A laser's cooling tank holds warm deionised water and needs a lid that keeps dirt out but can come off for work on the fittings inside. Measured from the tank's centre, its walls are 210 × 300 mm outside and 10 mm thick, with level top edges; the two long walls, at x ±100, have M4 threads 12 mm deep at y ±90. A vented filler plug for a 50 mm hole sits in the middle: it reaches 10 mm down, has a 60 mm flange, and is pushed in by hand with about 50 N. The tank is never under pressure. Twelve lids are needed a year.

The lid has to cover, carry the plug and give nothing to the water. Polypropylene does not corrode and sheds no metal ions, so a flat sheet is enough. It is laser-cut to 210 × 300 mm, flush with the walls, with 3 mm corners.

The plug reaches 10 mm down, so 10 mm sheet with a 50 mm hole surrounds its whole length. It is also stiff enough. Taken as a strip 250 mm wide over the 190 mm between the long walls, it sags 50 × 190³ / (48 × 1,300 × 20,800) = 0.26 mm under the push.

Four 4.5 mm holes are drilled over the wall threads. They leave 2.75 mm to the edge, which is thin, but the screws only hold the lid down. There is no seal, because the plug is vented anyway.

The model, in OpenSCAD:

```openscad
// Tank lid.

$fn = 96;

CLEAR_4 = 4.5;
TANK = [210, 300, 330];
TANK_T = 10;
TANK_LID_SCREWS = [for (x = [-100, 100], y = [-90, 90]) [x, y]];
CENTRE = [[0, 0]];

// A plate centred about the z axis, with its upright edges rounded.
module block(x, y, z, r) {
    linear_extrude(z)
        offset(r)
            square([x - 2 * r, y - 2 * r], center = true);
}

// Holes through sheet that lies at z = 0.
module pierce(d, spots, t = 25) {
    for (p = spots)
        translate(p)
            cylinder(d = d, h = 2 * t, center = true);
}

difference() {
    block(TANK[0], TANK[1], TANK_T, r = 3);
    pierce(CLEAR_4, TANK_LID_SCREWS);
    pierce(50, CENTRE);
}
```
